Could you draw the armour plate for the outside of a toy robot's right thigh? It's there for looks, in a contrasting colour, and only has to survive children's fingers.

The thigh's flank is flat and leans 8.8° inward as it rises. It has a pilot hole for a 2 mm tapping screw, which is the datum, and a 3.1 mm hole 3 mm ahead of it and 22 below. Both holes run level, straight across the leg, not square to the flank. Stay inside the thigh's outline: from 13 mm ahead to 14 behind near the top, widening to 23 ahead and 17 behind at 42 mm down. The thigh ends 8 mm above the datum. Volume is 100,000 a year.

One screw would let the plate turn, and a second would show. So there is one screw at the top and a 3 mm peg below, which enters the thigh by 2.4 mm. Peg and screw hole run level, like the holes they meet, while the plate itself leans with the flank. The mould opens along them, and neither needs a slide.

It is ABS. At 3.4 mm a solid plate would sink, so I hollow the back and leave 1.5 mm of skin, 2.1 under the raised field and 1.0 under the flute, on a rim 1.6 mm wide at the flank. Round the screw a 7 mm post stays solid down to the flank. The head is sunk and bears 1.5 mm above it, so tightening doesn't bow the skin.

The face has a raised field with three louvres and a flute along the front edge. Their sides slope by 20° or more, so they release although the face is tilted to the pull.

The model, in build123d:

```python
"""Right thigh panel. X runs to the back and Y up from the floor; the datum, the screw's axis, is at (0, 144), which is HIP here.
It is built as the left panel, with its outside toward +Z, and mirrored at the end, so the finished part's outside faces -Z."""

import math
from functools import cache
from build123d import *

DRAFT = 1.0  # degrees, ribs and pockets
FINE_DRAFT = 0.6  # bosses and bores
CLEAR_D = 2.3
WELL_D = 4.2
TUBE_D = 6.6
PEG_D = 3
HIP = (0, 144)
KNEE = (-4, 91)
SPLAY = 0.065
PANEL = [(-7, 149), (-11.5, 144), (-16, 113), (-13, 104.5), (-2, 102), (7, 106), (10.5, 116), (10, 144), (6, 149)]
PANEL_T, PANEL_PEG, PANEL_LEAN = 3.4, (-3, 122), 0.155
PANEL_BASE = 15.7 + (KNEE[1] - 104) * SPLAY  # the thigh's flank at height 104


def slope(degrees):
    return math.tan(math.radians(degrees))


def grown(points, by):
    """A polygon with every side moved outward."""
    p = [complex(*q) for q in points]
    turn = math.copysign(1, sum((a.conjugate() * b).imag for a, b in zip(p, p[1:] + p[:1])))
    out = [-1j * turn * (b - a) / abs(b - a) for a, b in zip(p, p[1:] + p[:1])]
    moved = [q + by * (m + n) / (1 + (m.conjugate() * n).real) for q, m, n in zip(p, out[-1:] + out, out)]
    return [(q.real, q.imag) for q in moved]


def stack(*levels):
    """A faceted solid through (polygon, height) levels."""
    return Solid.make_loft([Wire.make_polygon([(x, y, z) for x, y in points]) for points, z in levels], ruled=True)


def prism(points, z0, z1, draft=DRAFT):
    """A polygon, true at z0, that narrows toward z1; a negative draft widens it."""
    return stack((points, z0), (grown(points, -abs(z1 - z0) * slope(draft)), z1))


def post(at, d, z0, z1, draft=FINE_DRAFT):
    """A round post or hole, of diameter d at z0, that narrows toward z1."""
    base, high = Plane((*at, z0), x_dir=(1, 0, 0), z_dir=(0, 0, z1 - z0)), abs(z1 - z0)
    return Solid.make_cone(d / 2, d / 2 - high * slope(draft), high, base) if draft else Solid.make_cylinder(d / 2, high, base)


def turned(at, profile):
    """A solid of revolution about Z through (diameter, height) steps."""
    points = [(0, 0, profile[0][1]), *((d / 2, 0, z) for d, z in profile if d), (0, 0, profile[-1][1])]
    return Pos(*at) * Solid.revolve(Face(Wire.make_polygon(points)), 360, Axis.Z)


def peg(at, d, z0, z1):
    """A peg with a lead-in at z1."""
    way = math.copysign(0.4, z1 - z0)
    return turned(at, [(d, z0), (d - 2 * abs(z1 - z0) * slope(FINE_DRAFT), z1 - way), (d - 0.9, z1)])


FLANK = Plane((0, 104, PANEL_BASE), x_dir=(1, 0, 0), z_dir=(0, PANEL_LEAN, 1))
PANEL_SEAT = PANEL_BASE - (HIP[1] - 104) * PANEL_LEAN + 1.5


@cache
def thigh_panel():
    outline = [(x, (y - 104) * math.hypot(1, PANEL_LEAN)) for x, y in PANEL]
    field = [(-5.5, 36), (-8.3, 22), (-6.5, 20), (-10.5, 9), (-9.5, 3.6), (-2, 1.8), (4.6, 5), (7, 12), (6.6, 36)]
    with BuildPart() as hollow:
        add(FLANK * stack((grown(outline, -1.3), -0.5), (grown(outline, -2.7), PANEL_T - 1.5)))
        add(post(HIP, TUBE_D, 0, 20, -DRAFT), mode=Mode.SUBTRACT)
    with BuildPart() as panel:
        add(FLANK * stack((outline, 0), (grown(outline, -0.6), PANEL_T - 1), (grown(outline, -1.6), PANEL_T)))
        add(FLANK * prism(field, PANEL_T - 0.2, PANEL_T + 0.6, 30))
        add([FLANK * prism([(-6 + k, 7 + 4.5 * k), (3.5 + k / 2, 4.5 + 5.5 * k), (3.8 + k / 2, 6.5 + 5.5 * k), (-5.7 + k, 9 + 4.5 * k)], PANEL_T + 0.7, PANEL_T - 0.2, 25) for k in (0.2, 1.2, 2.2)], mode=Mode.SUBTRACT)  # louvres
        add(FLANK * prism([(-12, 19), (-10.4, 19), (-7.9, 35), (-9.5, 35)], PANEL_T + 0.3, PANEL_T - 0.5, 20), mode=Mode.SUBTRACT)  # a flute along the front edge
        add(hollow.part, mode=Mode.SUBTRACT)
        base = PANEL_BASE - (PANEL_PEG[1] - 104) * PANEL_LEAN
        add(peg(PANEL_PEG, PEG_D, base + PANEL_T - 0.9, base - 2.4))
        add(turned(HIP, [(CLEAR_D, 0), (CLEAR_D, PANEL_SEAT), (WELL_D, PANEL_SEAT), (WELL_D + 0.3, PANEL_SEAT + 6)]), mode=Mode.SUBTRACT)
    return panel.part


part = thigh_panel()

with BuildPart() as piece:
    add(part)
    mirror(about=Plane.XY, mode=Mode.REPLACE)

result = piece.part
```
